We need the body tube of an air cylinder for food machines, 5,000 a year. A piston with lip seals runs in its 32 mm bore at up to 10 bar and 1 m/s. A cap closes each end for life, and the air pushes each cap outward with 804 N, or 0.9 kN for a moment as the piston brakes.

The caps' shoulders are 180 mm apart and 33.7 mm across. From each shoulder a 31.95 mm spigot reaches 12 mm into the tube. Its root is a 20° cone, 33.1 mm at the shoulder and 1.6 mm long. Centred 7.5 mm from the shoulder, the spigot has a round groove of 3.85 mm section radius, 30 mm across its floor.

Seals up to 33.0 mm across must enter the ends unharmed. Magnetic switches clamp outside and sense the piston through the wall. The outside is foamed daily, so inside corners need a 3 mm radius.

The shoulders and the bore leave a 0.85 mm wall. At 10 bar its hoop stress is 1 × 32 / (2 × 0.85) = 19 MPa, so drawn 304 tube is ample, and it lets the magnet's field through.

A bead rolled into each cap's groove holds the caps without screws or a thread. Outside it is 1 mm deep with a 3 mm radius, so it rinses clean, and 0.8 mm blends run it into the tube. Inside it follows the groove down to 30 mm. That gives 95 mm² of projected area against the spigot, or 9.5 MPa under 0.9 kN.

Each mouth opens to 33.16 mm at 20° over 1.6 mm. Seals of up to 33.0 mm therefore meet a slope and not an edge, and the spigot's cone fills the space afterwards.

The tube is cut 1 mm long, since each bead draws in about 0.5 mm. The bore is honed for the seals and the outside polished.

CAD program (build123d, mm):

```python
"""Barrel."""

import math
from build123d import *

BORE, STROKE = 32, 125
SEAL_RAMP = 20
BARREL_D = 33.7
WALL = (BARREL_D - BORE) / 2
BEAD_AT, BEAD_R, BEAD_DEEP, BEAD_BLEND = 7.5, 3, 1, 0.8  # R3 is the least inside corner that washes clean
BEAD_CENTRE = BARREL_D / 2 - BEAD_DEEP + BEAD_R
BARREL_LEAD = 1.6  # the mouth is wider than the fitted piston seals and O-rings
SPIGOT_L = 12
FLANGE_AT = 12
BUFFER_T = 3.5
BUFFER_FACE = FLANGE_AT + BUFFER_T
BARREL_L = 2 * SPIGOT_L + 2 * BUFFER_FACE + STROKE


def taper(length, degrees):
    """What a cone of that half angle gains in diameter."""
    return 2 * length * math.tan(math.radians(degrees))


def tube_wall(more=0):
    """Corners of the tube's wall, with a lead-in at each end, and that much longer there."""
    mouth, start, end = BORE + taper(BARREL_LEAD, SEAL_RAMP), -more, BARREL_L + more
    return (mouth, start), (BARREL_D, start), (BARREL_D, end), (mouth, end), (BORE, end - BARREL_LEAD), (BORE, start + BARREL_LEAD)


beads = [(BEAD_CENTRE, BEAD_AT), (BEAD_CENTRE, BARREL_L - BEAD_AT)]
with BuildPart() as barrel:
    with BuildSketch(Plane.XZ) as wall:
        with Locations(*beads):
            Circle(BEAD_R + WALL)
        Rectangle(BORE / 2, BARREL_L, align=Align.MIN, mode=Mode.INTERSECT)
        Polygon(*[(d / 2, z) for d, z in tube_wall()], align=None)
        with Locations(*beads):
            Circle(BEAD_R, mode=Mode.SUBTRACT)
        fillet(wall.vertices().group_by(Axis.X)[-1].sort_by(Axis.Y)[1:-1], BEAD_BLEND)
    revolve()

result = barrel.part
```
